- Covers the rear half of a patrol robot's round base. Technicians take it off to change the battery.
- Datum: floor and the robot's upright axis.
- Inside it: a lower plate of radius 256.5 at 30 to 39.5 mm, and an upper one of radius 256.9 at 104 to 113.5 mm. The upper plate's edge has M4 threads at 108.8 mm, 17 and 40 degrees to each side of the rear. Both plates are cut away at the drive wheels, from about 69 degrees to each side of the rear. The upper one also has a notch for the battery clamp, 104 mm wide, in the middle of the rear.
- Above: a lid at 245 mm.
- At both sides: a front shell of outer radius 260, ending 0.2 degrees before the half-way line. An upright slot, 16 × 152 mm and centred at 145 mm, straddles each seam. Behind it lies a 3 mm strip of outer radius 256.9, from 55 to 235 mm high, which is bonded into the front shell and reaches 3 degrees past the half-way line.
- Dock contact block: 116 wide, from 39.5 to 101.5 mm high.
- Two range sensors at 19 degrees to each side, each with two 10 mm transducers at 125 and 145 mm. They are glued into this shell and come off with it, as does the junction block stuck inside it at 162 mm, where their leads end. The chassis's lead to that block has 300 mm to spare.
- Kicks and trolley knocks, mopping water. 120 a year.

This is a plain half cylinder, so it needs no mould. I rout 3 mm ABS flat, with every opening in it, and roll it hot over a drum to 260 mm outer radius. A laser would melt the edges and give off hydrogen cyanide. The inner face then lies 0.1 mm off the upper plate, which backs it against kicks as far as the wheels, save across the 104 mm notch; the front shell's strips back its two ends.

It runs from 30.5 to 244.5 mm, half a millimetre under the lid, and draws off straight to the rear. Four M4 screws into the plate's edge hold it. Their holes are 5.5 mm, which forgives the scatter of hot rolling. But each end runs on for 50 degrees past its last screw. Left free, it would move by about 3 mm for 1 N outward, so that a passing trolley could catch it. So an ABS rib, 6 mm thick and 20 mm wide, stands inside each end from 60 to 235 mm high. I rout it from 6 mm sheet, warm it to the curve and bond it in with solvent cement.

Up to 175 mm, the rib has a 2.4 mm tongue, which slides 8 mm forward behind the front shell's strip as the shell goes on; its tip is chamfered to find the way. Higher up it would meet the bracket that takes the front shell's screws, from 183 mm. The tongue has 0.5 mm of play, which lets the corners move by less than 1 mm. Past that the rib keeps them stiff: 1 N moves the upper one by about 0.1 mm. The drive wheel turns 6 mm inside the rib.

The seam to the front shell is 1.8 mm wide, and each end carries half of the side slot. The dock opening clears the contact block by 1.5 mm above and below and by about 1 mm at the sides, and the sensor holes are 10.5 mm. Below the dock opening a 7.5 mm strip remains and ties the lower edge together.

The model, in CadQuery:

```python
"""Rear shell."""

import math
import cadquery as cq

HEAVY = 9.53
WALL = 3  # plastic skins
SEAM = 1.5  # round the dock contact block
CLEAR = {1.6: 1.8, 3: 3.4, 4: 4.5, 5: 5.5, 6: 6.6}  # clearance holes
BASE_R, BASE_Z0, BASE_Z1 = 260, 30.5, 244.5
BASE_HALF = 89.8  # degrees from the middle of a shell to its edge
SIDE_SLOT_W, SIDE_SLOT_H, SIDE_SLOT_Z = 16, 152, 145
SHELL_SCREW_AT = (17, 40)
SONAR_PITCH = 20
SONAR_D = 10
REAR_SONAR_AT, REAR_SONAR_Z = 19, 135  # they watch for legs while it backs on to the dock
FLOOR_Z = 30
FLOOR_TOP = FLOOR_Z + HEAVY
FRAME_Z = 104
CHARGE_W = 116
CHARGE_H = 62
EDGE_Z = FRAME_Z + HEAVY / 2
STRIP_R, STRIP_HALF = 253.9, 3  # the front shell's strips: inner face, and degrees that they reach past the half-way line
RIB_T, RIB_W, RIB_AT, RIB_Z = 6, 20, 3.4, (60, 235)  # inside each end; it begins 3.4 degrees from the half-way line, clear of the strip
TONGUE_LAP, TONGUE_PLAY, TONGUE_TOP = 8, 0.5, 175  # behind the strip, under the bracket for the front shell's screws
SIDES = (-1, 1)  # to each side of the rear, which faces +x


def polar(r, degrees):
    return r * math.cos(math.radians(degrees)), r * math.sin(math.radians(degrees))


def curved(r0, r1, half, z0, z1, corner=0, middle=0):
    """Part of a tube about z, half degrees to each side of the angle middle."""
    block = (
        cq.Workplane("XZ")
        .moveTo(r0, z0)
        .rect(r1 - r0, z1 - z0, centered=False)
        .revolve(2 * half, (0, 0, 0), (0, 1, 0))
    )
    if corner:
        block = block.edges("%LINE").edges("not |Z").fillet(corner)
    return block.rotate((0, 0, 0), (0, 0, 1), middle - half)


def radial(r, degrees, z):
    """A plane that faces outward from the z axis, with its y upward."""
    return cq.Plane(origin=(*polar(r, degrees), z), xDir=(*polar(1, degrees + 90), 0), normal=(*polar(1, degrees), 0))


def arc_degrees(length, r):
    return math.degrees(length / r)


SHELL_ANGLES = [s * a for a in SHELL_SCREW_AT for s in SIDES]


def base_shell(foot):
    slots = (
        cq.Workplane("XZ")
        .center(0, SIDE_SLOT_Z)
        .slot2D(SIDE_SLOT_H, SIDE_SLOT_W, 90)
        .extrude(BASE_R + WALL, both=True)
    )
    return curved(BASE_R - WALL, BASE_R, BASE_HALF, foot, BASE_Z1).cut(slots)


def end_rib():
    """Bonded inside the end on +y; its tongue slides behind the front shell's strip."""
    inner = BASE_R - WALL - RIB_T
    tip, back = STRIP_HALF - arc_degrees(TONGUE_LAP, STRIP_R), RIB_AT + arc_degrees(RIB_W, BASE_R - WALL)  # degrees from the half-way line
    return (
        curved(inner, BASE_R - WALL / 2, (back - tip) / 2, *RIB_Z, middle=90 - (back + tip) / 2)  # drawn into the wall, as one solid with it
        .cut(curved(STRIP_R - TONGUE_PLAY, BASE_R, RIB_AT, 0, BASE_Z1, middle=90))  # room for the strip
        .cut(curved(inner - 1, BASE_R, RIB_AT, TONGUE_TOP, BASE_Z1, middle=90))  # and for the bracket
        .edges("|Z").edges(">>X[1]").chamfer(1)  # outer edge of the tongue's tip
    )


shell = base_shell(BASE_Z0).cut(
    curved(BASE_R - 2 * WALL, BASE_R + WALL, arc_degrees(CHARGE_W / 2 + SEAM, BASE_R - WALL), FLOOR_TOP - SEAM, FLOOR_TOP + CHARGE_H + SEAM, 4)
)
for s in SIDES:
    shell = shell.cut(
        cq.Workplane(radial(BASE_R, s * REAR_SONAR_AT, REAR_SONAR_Z))
        .pushPoints([(0, -SONAR_PITCH / 2), (0, SONAR_PITCH / 2)])
        .circle(SONAR_D / 2 + 0.25)
        .extrude(-2 * WALL)
    )
for a in SHELL_ANGLES:
    shell = shell.cut(cq.Workplane(radial(BASE_R, a, EDGE_Z)).circle(CLEAR[5] / 2).extrude(-2 * WALL))

rib = end_rib()
result = shell.union(rib).union(rib.mirror("XZ"))
```
